Rear lower part of a robotic mower's body. It closes the tail round the casters, and people carry the mower by it. x is forward from the drive axle, z up from the lawn.

- Six screw towers of the body frame, for 4.2 mm screws from below, end at (-327, ±58, 120), (-225, ±134, 96) and (-150, ±148, 82).
- The frame's lower edge falls from z = 149 at the tail to 91 at x = -122, then to 60 at x = -80. In the middle of the tail it arches up to 172 over a width of 126 mm.
- Caster wheels swing within 60 mm of vertical axes at (-299, ±92), up to z = 73.
- A charging station's tongue enters from behind and needs an opening of at least 100 x 25 mm, centred at z = 150.
- Four warning signs, together about 100 x 40 mm, go below that opening.
- Carrying load 165 N at the tail.
- Sun, rain, knocks. 60,000 a year.

Two things shape the skirt: casters that swing below, and a frame that is narrower above. It follows the frame at the top, steps in to a waist by up to 15 mm, then flares out to the hem. At the casters the flare grows into lobes. At the hem their inside stays about 64 mm from the swivel axes, against a swing of 60 mm.

The wall is 3.1 mm ASA, for sun and knocks. Six lugs reach in under the frame's towers. Each is a channel with two ribs below, because a flat tongue would bend when the mower hangs by its tail. Rows of small pips along the hem give wet fingers a hold.

The charging slot is at least 114 x 30 mm and widens outward, so that a slide can draw from it. Below it, fine beads frame the four signs, at z = 77 to 117. Nearer the slot, at z = 89 to 131, the top 11 mm of these frames would run onto the ledge above the waist, which lies at z = 120 there and juts out 9 mm by z = 131: the signs would fold in the crease, and their tops would face the ground. Under the frames there is room for two rows of pips, which end at z = 76; a third, at z = 81, would run into the signs. Each side has three flutes.

A waist can't be drawn from one side. Two cores meet there, and three slides form the outside.

The model, in build123d:

```python
"""Skirt."""

import math
from bisect import bisect
from functools import cache
from build123d import *

LARGE = (4.2, 8, 3.5, 3.3, 4.6)
WALL = 3.4
SEAM_GAP = 0.8
BODY_PLAN = ((-366, 0), (-361, 56), (-332, 111), (-251, 161), (-130, 190), (0, 197), (104, 192), (153, 169), (184, 121), (204, 59), (209, 0))
SKIRT_PLAN = ((-357, 0), (-356, 36), (-358, 56), (-367, 81), (-365, 111), (-350, 137), (-319, 156), (-260, 169), (-200, 178), (-140, 186), (-60, 195))
SPINE_X, SPINE_HALF, FAN = -75, 120, 1.9  # the body's cross sections fan out from this stretch of the centre line
PLAN_Z = 40
LOW_LEAN = 0.026
HIGH_LEAN = 0.085
BELT_LINE = ((-370, 150), (-250, 140), (-100, 132), (0, 116), (100, 101), (165, 107), (210, 119))
SEAM = ((-400, 157), (-122, 91, 70), (-92, 78, 30), (-80, 60))  # (x, z), against the skirt
BEZEL = ((-84, 143), (-73, 143, 8), (-63, 172, 10), (63, 172, 10), (73, 143, 8), (84, 143))  # (y, z), round the charging slot
PIP_R, PIP_HEIGHT = 1.9, 0.45
SKIRT_WALL, SKIRT_LEDGE = 3.1, 12
SKIRT_HEM, SKIRT_WAIST = (-380, 64, -0.07), (-355, 120, -0.196)
SKIRT_INSET = ((-370, 10), (-330, 13), (-250, 15), (-160, 10), (-70, 2))
FLUTE_X, FLUTE_PITCH, FLUTE_COUNT, FLUTE_DEPTH, FLUTE_RAKE = -245, 50, 3, 8, 0.44
SLOT_W, SLOT_H, SLOT_Z, SLOT_R = 116, 32, 152, 11
SIGN_W, SIGN_Z, SIGN_R, SIGN_FIELDS, SIGN_BEAD = 102, (77, 117), 5, 4, (0.9, 0.3)  # the frames of the warning signs, below the waist; width and height of their bead
SKIRT_LUGS = ((-327, 58, 120), (-225, 134, 96), (-150, 148, 82))


def curve(rows, level=False):
    """The cubic spline through rows of (t, value), as a function; level: it starts and ends level."""
    t, v = zip(*rows)
    h = [b - a for a, b in zip(t, t[1:])]
    s = [(b - a) / d for a, b, d in zip(v, v[1:], h)]
    first, last = ([0, 1, 0, 0], [0, 1, 0, 0]) if level else ([0, 2, 1, 3 * s[0]], [1, 2, 0, 3 * s[-1]])
    m = [first, *([q, 2 * (p + q), p, 3 * (q * a + p * b)] for p, q, a, b in zip(h, h[1:], s, s[1:])), last]
    for a, b in zip(m, m[1:]):
        b[1], b[3] = b[1] - b[0] / a[1] * a[2], b[3] - b[0] / a[1] * a[3]
    rate = [0.0] * (len(t) + 1)
    for k in reversed(range(len(t))):
        rate[k] = (m[k][3] - m[k][2] * rate[k + 1]) / m[k][1]

    def value(x):
        k = min(max(bisect(t, x) - 1, 0), len(h) - 1)
        f = (x - t[k]) / h[k]
        return (1 - f) ** 2 * ((1 + 2 * f) * v[k] + f * h[k] * rate[k]) + f * f * ((3 - 2 * f) * v[k + 1] + (f - 1) * h[k] * rate[k + 1])
    return value


def ease(f):
    f = min(max(f, 0), 1)
    return f * f * (3 - 2 * f)


def steps(a, b, count):
    return [a + (b - a) * k / count for k in range(count + 1)]


def rectangle(x0, x1, y0, y1, r=0):
    return [(x0, y0, r), (x1, y0, r), (x1, y1, r), (x0, y1, r)]


def outline(corners, inset=0.0, z=0.0):
    """The closed wire through corners (x, y) or (x, y, radius), moved inward by inset."""
    p = [Vector(c[0], c[1], z) for c in corners]
    hand = math.copysign(1, sum(a.cross(b).Z for a, b in zip(p, p[1:] + p[:1])))
    ends, arcs = [], []
    for k, corner in enumerate(corners):
        a, b = (p[k] - p[k - 1]).normalized(), (p[(k + 1) % len(p)] - p[k]).normalized()
        tip = p[k] + Vector(0, 0, hand).cross(a + b) * (inset / (1 + a.dot(b)))
        if len(corner) > 2 and corner[2]:
            r = max(corner[2] - inset * math.copysign(1, hand * a.cross(b).Z), 0.3)
            half = math.acos(a.dot(b)) / 2
            middle = tip + (b - a).normalized() * r * (1 / math.cos(half) - 1)
            ends.append((tip - a * r * math.tan(half), tip + b * r * math.tan(half)))
            arcs.append([Edge.make_three_point_arc(ends[-1][0], middle, ends[-1][1])])
        else:
            ends.append((tip, tip))
            arcs.append([])
    return Wire([e for k in range(len(p)) for e in (Edge.make_line(ends[k - 1][1], ends[k][0]), *arcs[k])])


SIDE = Plane.XZ  # sketch (x, z), depth -y
FRONT = Plane.YZ  # sketch (y, z), depth x


def lofted(wires, ruled=False):
    """The loft through these wires; one that comes out inside out is sewn again from its faces."""
    solid = Solid.make_loft(wires, ruled)
    if solid.volume > 0:
        return solid
    faces = solid.faces()
    return max((Solid(Shell(skin)) for skin in (faces, [-face for face in faces])), key=lambda sewn: sewn.volume)


def prism(corners, root, tip, draft=0.0, inset=0.0, on=Plane.XY):
    """The outline extruded from root to tip, narrowing by the draft angle."""
    if not draft:
        return Solid.extrude(on * Face(outline(corners, inset, root)), on.z_dir * (tip - root))
    return lofted([on * outline(corners, inset + abs(z - root) * math.tan(math.radians(draft)), z) for z in (root, tip)], ruled=True)


def peg(x, y, root, tip, d, draft=0.7, on=Plane.XY):
    """A boss or a core pin: d across at its tip, and wider toward its root."""
    way, length = math.copysign(1, tip - root), abs(tip - root)
    foot = Plane(on.from_local_coords((x, y, root)), x_dir=on.x_dir, z_dir=on.z_dir * way)
    if not draft:
        return Solid.make_cylinder(d / 2, length, foot)
    return Solid.make_cone(d / 2 + length * math.tan(math.radians(draft)), d / 2, length, foot)


def rib(a, b, root, tip, t=1.6, draft=0.7):
    """A straight rib from a to b, t thick at its tip."""
    way = (Vector(b) - Vector(a)).normalized()
    side = Vector(-way.Y, way.X) * (t / 2)
    return prism([tuple(p)[:2] for p in (Vector(a) - side, Vector(b) - side, Vector(b) + side, Vector(a) + side)], tip, root, -draft)


def spline(points, tangents=None):
    return Edge.make_spline(points, tangents, parameters=list(range(len(points))), scale=False)


def closed(*runs):
    """The wire made of these runs of edges, with straight lines from each run to the next."""
    links = [(a[-1] @ 1, b[0] @ 0) for a, b in zip(runs, runs[1:] + runs[:1])]
    return Wire([e for run, (p, q) in zip(runs, links) for e in (*run, *([Edge.make_line(p, q)] if (p - q).length > 1e-6 else []))])


@cache
def plan_points(plan):
    run = [0]
    for a, b in zip(plan, plan[1:]):
        run.append(run[-1] + math.dist(a, b))
    x, y = curve([(s, p[0]) for s, p in zip(run, plan)], level=True), curve([(s, p[1]) for s, p in zip(run, plan)])
    return [(x(s), y(s)) for s in steps(0, run[-1], 400)]


@cache
def station(u):
    """Foot and direction of the cross section u: 0 at the tail, 1 at the nose."""
    c, s = math.cos(math.pi * u), FAN * math.sin(math.pi * u)
    return SPINE_X - SPINE_HALF * c, -c / math.hypot(c, s), s / math.hypot(c, s)


def spot(u, r):
    x, dx, dy = station(u)
    return x + r * dx, r * dy


def at(u, r, z):
    return Vector(*spot(u, r), z)


@cache
def reach(plan, u):
    """How far out the section u meets that outline."""
    x0, dx, dy = station(u)
    seen = [((x - x0) * dx + y * dy, (x - x0) * dy - y * dx) for x, y in plan_points(plan)]
    return max(r + (q - r) * a / (a - b) for (r, a), (q, b) in zip(seen, seen[1:]) if min(a, b) < 1e-6 and max(a, b) > -1e-6)


belt_line = curve(BELT_LINE)
skirt_inset = curve(SKIRT_INSET)


def wall_radius(u, z):
    r = reach(BODY_PLAN, u)
    belt = belt_line(spot(u, r)[0])
    return r - LOW_LEAN * (min(z, belt) - PLAN_Z) - HIGH_LEAN * max(z - belt, 0)


def on_plane(plane, x):
    return plane[1] + plane[2] * (x - plane[0])


def backward(run):
    return [e.reversed(reconstruct=True) for e in reversed(run)]


BEZEL_OUTLINE = [*BEZEL, (BEZEL[-1][0], 100), (BEZEL[0][0], 100)]


def pips(point, normal):
    """Two of the small domes that roughen the skirt, left and right."""
    dome = Pos(0, 0, PIP_HEIGHT - PIP_R) * Rot(90, 0, 0) * Solid.make_sphere(PIP_R, angle3=180)
    sides = ((point, normal), (Vector(point.X, -point.Y, point.Z), Vector(normal.X, -normal.Y, normal.Z)))
    return [Plane(p, x_dir=Vector(0, 0, 1).cross(n), z_dir=n).location * dome for p, n in sides]


SKIRT_STATIONS = steps(0, 0.5, 110)
SKIRT_ROWS = (*range(-64, 0, 4), *steps(0, 1.25, 15))  # mm above the waist, then fractions of the way down to the hem
WAIST_ROW = SKIRT_ROWS.index(0)


def skirt_point(u, r, row):
    x = spot(u, r)[0]
    waist = on_plane(SKIRT_WAIST, x)
    return at(u, r, waist - row if row < 0 else waist + row * (on_plane(SKIRT_HEM, x) - waist))


def skirt_radius(u, row):
    """The skirt's face: a band flush with the frame, a ledge in to the waist, then the flare with caster lobes and flutes."""
    x = spot(u, reach(BODY_PLAN, u))[0]
    band = wall_radius(u, on_plane(SKIRT_WAIST, x) + 22) - SEAM_GAP / 2
    waist = band - skirt_inset(x)
    if row <= 0:
        return waist + (band - waist) * ease(-row / SKIRT_LEDGE) + 0.015 * max(-row - SKIRT_LEDGE, 0)
    flare = max(reach(SKIRT_PLAN, u) - waist, 1.5)
    plain = min(flare, 2.5 + 13 * ease((x + 330) / 70))
    lobe = flare - plain
    rise = max(1 - (1 - min(row / 0.94, 1)) / (0.98 - 0.75 * math.exp(-lobe / 20)), 0)
    r = waist + plain * min(row, 1) + lobe * math.sin(1.6 * rise * rise / (rise + 0.25)) / math.sin(1.28) + 1.5 * max(row - 1, 0)
    p = skirt_point(u, r, row)
    phase = (p.X + FLUTE_RAKE * (p.Z - 56) - FLUTE_X) / FLUTE_PITCH + 0.92
    if 0 < phase < FLUTE_COUNT:
        tooth = phase % 1
        r += FLUTE_DEPTH * ease(tooth / 0.95) * ease((1 - tooth) / 0.17) * ease(row / 0.2) * max(1 - row, 0) ** 0.8
    return r


def skirt_face(u, row):
    return skirt_point(u, skirt_radius(u, row), row)


@cache
def skirt_grid():
    """Radii of the skirt's outer and inner face; both widen away from the waist, so that the mould's two cores draw."""
    outer = [[skirt_radius(u, row) for row in SKIRT_ROWS] for u in SKIRT_STATIONS]
    points = [[skirt_face(u, row) for row in SKIRT_ROWS] for u in SKIRT_STATIONS]
    inner, last, low = [], len(points) - 1, len(SKIRT_ROWS) - 1
    toward_waist = [*((j, j - 1) for j in range(1, WAIST_ROW + 1)), *((j, j + 1) for j in range(low - 1, WAIST_ROW - 1, -1))]
    for i, u in enumerate(SKIRT_STATIONS):
        column = []
        for j, r in enumerate(outer[i]):
            along = points[min(i + 1, last)][j] - points[i - 1][j] if i else Vector(0, 1, 0)
            normal = along.cross(points[i][min(j + 1, low)] - points[i][max(j - 1, 0)]).normalized()
            column.append(r - SKIRT_WALL / abs(normal.dot(Vector(*station(u)[1:]))))
        for j, k in toward_waist:
            column[j] = min(column[j], column[k] - 0.025 * abs(points[i][j].Z - points[i][k].Z))
        inner.append(column)
    return outer, inner


def skirt_line(j, depth):
    """Row j of the skirt, at that fraction of the way through its wall."""
    outer, inner = skirt_grid()
    points = [skirt_point(u, a[j] + (b[j] - a[j]) * depth, SKIRT_ROWS[j]) for u, a, b in zip(SKIRT_STATIONS, outer, inner)]
    return spline([*(Vector(p.X, -p.Y, p.Z) for p in points[:0:-1]), *points])


def skirt_trims(grow=0.0):
    """What lies above the skirt's top edge and below its hem."""
    with BuildPart() as above:
        add(prism([(-440, 166.5), *SEAM[1:], (-70, 45), (20, 45), (20, 260), (-440, 260)], -300, 300, inset=-SEAM_GAP - grow, on=SIDE))
        add(prism(BEZEL_OUTLINE, -450, -335, inset=SEAM_GAP + grow, on=FRONT), mode=Mode.SUBTRACT)
    hem = [(x, on_plane(SKIRT_HEM, x), r) for x, r in ((-440, 0), (-130, 35))]
    return [above.part, prism([*hem, (-106, 62, 20), (20, 60), (20, -20), (-440, -20)], -300, 300, inset=-grow, on=SIDE)]


def charging_slot():
    slot = rectangle(-SLOT_W / 2, SLOT_W / 2, SLOT_Z - SLOT_H / 2, SLOT_Z + SLOT_H / 2, SLOT_R)
    return prism(slot, -353.5, -440, -4, inset=1, on=FRONT)


def skirt_layer(outer, inner):
    """The layer between two fractions of the way through the skirt's wall."""
    return lofted([closed([skirt_line(j, outer)], backward([skirt_line(j, inner)])) for j in range(len(SKIRT_ROWS))])


def skirt_inside(depth):
    """All that lies inside the skirt, from that fraction of the way through its wall."""
    return lofted([closed([skirt_line(j, depth)]) for j in range(len(SKIRT_ROWS))])


def skirt_pips():
    """Two rows along the tail's hem, by which the mower is carried, and a field up each side of the signs."""
    domes = []
    for k, row in ((0, 0.9), (1, 0.79), (3, 0.5), (4, 0.32), (5, 0.2), (6, 0.08)):  # the signs take the place of row 2
        for n in range(1 + k % 2, 16, 2):
            u = n * 0.0062 - 0.003
            if 0.055 < u < 0.039 + 0.008 * k if k > 2 else u < 0.046 + 0.006 * k:
                along, down = skirt_face(u + 0.002, row) - skirt_face(u - 0.002, row), skirt_face(u, row + 0.03) - skirt_face(u, row - 0.03)
                domes += pips(skirt_face(u, row), along.cross(down).normalized())
    return domes


def sign_frames():
    """The bead round and between the four fields under the charging slot."""
    (low, high), (width, height) = SIGN_Z, SIGN_BEAD
    with BuildPart() as frames:
        with BuildSketch(FRONT.offset(-380)):
            with Locations((0, (low + high) / 2)):
                RectangleRounded(SIGN_W, high - low, SIGN_R)
                RectangleRounded(SIGN_W - 2 * width, high - low - 2 * width, SIGN_R - width, mode=Mode.SUBTRACT)
                with GridLocations(SIGN_W / SIGN_FIELDS, 0, SIGN_FIELDS - 1, 1):
                    Rectangle(width, high - low - width)
        extrude(amount=50)
        add(skirt_layer(-height / SKIRT_WALL, 0.5), mode=Mode.INTERSECT)
    return frames.part


def skirt_lug_place(x, y):
    """A lug runs along its own y, out to the tail or to the side."""
    return Pos(x, y) * Rot(0, 0, 90 if x < -300 else 0)


@cache
def skirt_blank():
    """The skirt before the rear slide opens its charging slot."""
    with BuildPart() as lugs:  # channels under the frame's towers
        with Locations(*(Pos(0, 0, z) * skirt_lug_place(x, y) for x, y, z in SKIRT_LUGS)):
            add(prism([(-9, -7, 4), (9, -7, 4), (9, 60), (-9, 60)], -WALL, 0))
            add([rib((side * 8, 2), (side * 8, 59), -1, -10, 1.5) for side in (1, -1)])
            add(peg(0, 0, -4, 1, LARGE[4], 0), mode=Mode.SUBTRACT)
        add(skirt_inside(0.5), mode=Mode.INTERSECT)
    with BuildPart() as skirt:
        add(skirt_layer(0, 1))
        add(skirt_trims(), mode=Mode.SUBTRACT)
        add([*skirt_pips(), sign_frames()])
        add([lug for left in lugs.solids() for lug in (left, left.mirror(Plane.XZ))])
    return skirt.part


with BuildPart() as skirt:
    add(skirt_blank())
    add(charging_slot(), mode=Mode.SUBTRACT)

result = skirt.part
```
